The operator of a boring machine turns this knob to raise or lower the table. It hangs on the lower end of a vertical screw and travels 89 mm with the table.

- Screw end: 11.95 mm thick and 27 mm long, below a 19.05 mm shoulder. A flat, 5 mm from the axis, runs from 1 to 9 mm below the shoulder.
- Torque: raising 300 N on the M12 thread and its thrust face, with friction of 0.15, takes about 0.7 N·m.
- Room at the top setting: from 4 mm below the shoulder downward, a recess in the column leaves 32 mm behind the axis and to each side. Higher up, the column is 14 mm behind the axis. The front is open to the fingers.
- Use: several times a day, with dusty hands.
- Build rate: 300 machines a year, one each.

Fingers need a large rim, but the column closes in behind the knob at the top setting. A rim of 57 mm leaves 3.5 mm in the recess, and 0.7 N·m then takes 25 N at the fingers. It is 17 mm long and knurled for grip, with a 2 mm bevel on its edges.

Above the rim a hub 10 mm long reaches the screw's shoulder. At the top setting the hub rises past the recess's roof, where only 14 mm is free behind the axis. Its 24 mm diameter passes with 2 mm to spare; the rim could not.

The hub also carries the M5 set screw, 5 mm below the shoulder and so in the middle of the flat. The flat takes the torque without relying on friction. A screw 5 mm long ends 2 mm inside the hub's surface.

All of it is round, so it is turned from free-cutting steel bar, reamed to 12 mm and blackened.

The part in build123d (millimetres):

```python
"""Height knob. Its lower face is at z = 0, z points up, and the screw's shoulder is at z = 27."""

from build123d import *

REAR = (1, 0, 0)
UP = (0, 0, 1)
DOWN = (0, 0, -1)
EDGE_BREAK = 0.5
LIFT_D = 12
KNOB_D = 57
KNOB_L = 17
KNOB_BEVEL = 2
KNOB_HUB_D = 24
KNOB_HUB_L = 10


def seat(at, way=UP, spin=0):
    """The place of a piece whose own z points that way."""
    return Plane(at, x_dir=UP if way[0] else REAR, z_dir=way).location * Rot(0, 0, spin)


def outline(plane, points):
    """A sketch through corners (u, v) or (u, v, radius)."""
    with BuildSketch(plane) as sketch:
        with BuildLine():
            Polyline(*[p[:2] for p in points], close=True)
        make_face()
        for u, v, r in (p for p in points if len(p) > 2 and p[2]):
            fillet(sketch.vertices().sort_by_distance((u, v, 0))[0], r)
    return sketch.sketch


def boss(places, way, d, length, mode=Mode.ADD):
    with Locations(*[seat(at, way) for at in places]):
        Cylinder(d / 2, length, align=(Align.CENTER, Align.CENTER, Align.MIN), mode=mode)


def drill(places, way, d, depth):
    boss(places, way, d, depth, Mode.SUBTRACT)


def cone(places, way, d, length):
    with Locations(*[seat(at, way) for at in places]):
        Cone(d / 2, 0, length, align=(Align.CENTER, Align.CENTER, Align.MIN), mode=Mode.SUBTRACT)


def countersink(places, way, d, bevel=EDGE_BREAK):
    cone(places, way, d + 2 * bevel, d / 2 + bevel)


def bore(d, start, end, bevel=0):
    drill([(0, 0, start)], UP, d, end - start)
    if bevel:
        countersink([(0, 0, start)], UP, d, bevel)
        countersink([(0, 0, end)], DOWN, d, bevel)


def turn(profile, mode=Mode.ADD):
    """Revolves corners (radius, z) about z."""
    revolve(outline(Plane.XZ, profile), Axis.Z, mode=mode)


def shaft(start, *steps, bevel=EDGE_BREAK):
    """Steps (diameter, end) along z, with both ends chamfered."""
    starts = [start, *[end for _, end in steps]]
    profile = [(d / 2, z) for (d, end), begin in zip(steps, starts) for z in (begin, end)]
    (r0, z0), (r1, z1) = profile[0], profile[-1]
    turn([(0, z0), (r0 - bevel, z0), (r0, z0 + bevel), *profile[1:-1], (r1, z1 - bevel), (r1 - bevel, z1), (0, z1)])


with BuildPart() as knob:
    shaft(0, (KNOB_D, KNOB_L), bevel=KNOB_BEVEL)
    boss([(0, 0, KNOB_L)], UP, KNOB_HUB_D, KNOB_HUB_L)
    bore(LIFT_D, 0, KNOB_L + KNOB_HUB_L)
    drill([(0, 0, KNOB_L + KNOB_HUB_L / 2)], REAR, 5, KNOB_HUB_D / 2)

result = knob.part
```
